- Skirt that keeps sand and fingers away from the reducer in a robot's wrist.
- It stands on the hand plate and turns with it, ±90°, under a fixed housing.
- Heights are from the plate's top; all is round about the swivel's axis.
- Hand plate: 98 mm across at this place, 6.35 mm thick, free to be drilled from below.
- Fixed housing above: 92 mm across, underside at 22 mm. Within it a lip 86 mm across comes down to 16.5 mm.
- Reducer: 80 mm across, fixed, from 4.5 mm up.
- Nothing may rub. It carries only its own weight and knocks.
- One a year, as light as possible.

A skirt with hardly any load can be thin nylon, and sintering makes its ring and screw bosses in one piece without a tool.

The ring is 98 mm outside, flush with the plate, with a 2.5 mm wall. It is 21 mm high, which leaves a 1 mm gap under the fixed housing: enough to turn freely, small enough to keep gravel out. Fine dust can still pass.

A plain ring lets in most sand as well: its bore is 93 mm and the housing only 92 mm across, so the gap is open from above to grains up to about 1 mm. The ring therefore has an inward rim at its top, 2 mm thick and 88 mm across inside. The rim reaches 2 mm under the housing, clears the housing and its lip by 1 mm each, and catches sand that falls into the gap. The gap round it is still 1 mm, so sand finer than that can get past it when it is blown in, or tipped in with the hand.

Three bosses take M3 inserts from below, so no screw shows on the outside. They stand at a 45 mm radius, partly merged with the wall, and clear the reducer by 1.2 mm. They are only 15 mm high, because the housing's lip passes over them at 16.5 mm.

A shallow groove, 0.8 mm wide, runs down the outside.

The model, in build123d:

```python
"""Drum. The grey skirt round the swivel's reducer."""

from collections import namedtuple
from math import acos, cos, radians, sin, tan
from build123d import *

PITCH = {2: 0.4, 2.5: 0.45, 3: 0.5, 4: 0.7, 5: 0.8, 6: 1.0, 8: 1.25, 10: 1.5}
CLEARANCE = {2: 2.4, 2.5: 2.9, 3: 3.4, 4: 4.5, 5: 5.5, 6: 6.6, 8: 9.0}
drum_d = 98
hand_top = -20
rim_d, rim_t = 88, 2  # the inward rim: its inner diameter and thickness


def polar(r, angle):
    return r * cos(radians(angle)), r * sin(radians(angle))


def ring(count, d, start=0):
    return [polar(d / 2, start + 360 * k / count) for k in range(count)]


def level(points, z):
    return [(x, y, z) for x, y in points]


def outline(corners, plane=Plane.XY):
    """A closed outline through corners (x, y) or (x, y, r): r > 0 rounds the corner, r < 0 chamfers it."""
    points, stops = [Vector(c[0], c[1]) for c in corners], []
    for k, p in enumerate(points):
        r = corners[k][2] if len(corners[k]) > 2 else 0
        a, b = (points[k - 1] - p).normalized(), (points[(k + 1) % len(points)] - p).normalized()
        half = acos(max(-1, min(1, a.dot(b)))) / 2
        back = r / tan(half) if r > 0 else -r
        stops.append((p + a * back, p + (a + b).normalized() * (r / sin(half) - r) if r > 0 else None, p + b * back))
    with BuildSketch(plane) as sketch:
        with BuildLine():
            for (start, middle, end), following in zip(stops, stops[1:] + stops[:1]):
                if middle is not None:
                    ThreePointArc(start, middle, end)
                elif (end - start).length > 1e-6:
                    Line(start, end)
                if (following[0] - end).length > 1e-6:
                    Line(end, following[0])
        make_face()
    return sketch.sketch


def section(profile):
    """The half section (r, z) of a round piece."""
    return outline(profile, Plane.XZ)


def bushing(inner, outer, z0, z1, edge=0):
    return [(inner / 2, z0, edge), (outer / 2, z0, edge), (outer / 2, z1, edge), (inner / 2, z1, edge)]


UP, DOWN = (0, 0, 1), (0, 0, -1)
BASE = (Align.CENTER, Align.CENTER, Align.MIN)
Holes = namedtuple("Holes", "kind d points depth way sink", defaults=(DOWN, False))


def mouths(holes):
    return [Plane(p, z_dir=-Vector(holes.way)).location for p in holes.points]


def hole_profile(h):
    """Half section of a hole: threads at their major diameter, blind ones drilled three pitches on, ISO 10642 countersinks."""
    r = (CLEARANCE[h.d] if h.kind == "clear" else h.d) / 2
    mouth = [(0, 0), (r, 0)]
    if h.sink:
        mouth = [(0, 0), (1.12 * h.d, 0), (r, r - 1.12 * h.d)]
    if h.kind != "blind":
        return mouth + [(r, -h.depth), (0, -h.depth - (h.kind in ("pin", "well")) * r / tan(radians(59)))]
    core, deep = (h.d - PITCH[h.d]) / 2, h.depth + 3 * PITCH[h.d]
    return mouth + [(r, -h.depth), (core, -h.depth), (core, -deep), (0, -deep - core / tan(radians(59)))]


def drill(table):
    """Cuts a table of holes into the piece that is being built."""
    for holes in table.values():
        with BuildPart(mode=Mode.PRIVATE) as hole:
            revolve(section(hole_profile(holes)), Axis.Z)
        with Locations(*mouths(holes)):
            add(hole.part, mode=Mode.SUBTRACT)


drum_screws = ring(3, drum_d - 8, 60)
drum_holes, drum_seam = dict(inserts=Holes("drill", 4, level(drum_screws, 0), 7, UP)), 0.8

h = 1 - hand_top
with BuildPart() as drum:
    revolve(section(bushing(drum_d - 5, drum_d, 0, h)), Axis.Z)
    revolve(section(bushing(rim_d, drum_d - 4, h - rim_t, h)), Axis.Z)  # it reaches under the fixed housing, and runs 0.5 into the wall
    with Locations(*drum_screws):
        Cylinder(3.8, h - 6, align=BASE)
    with Locations((0, drum_d / 2)):
        Box(drum_seam, 2 * drum_seam, h, align=BASE, mode=Mode.SUBTRACT)
    drill(drum_holes)

result = drum.part
```
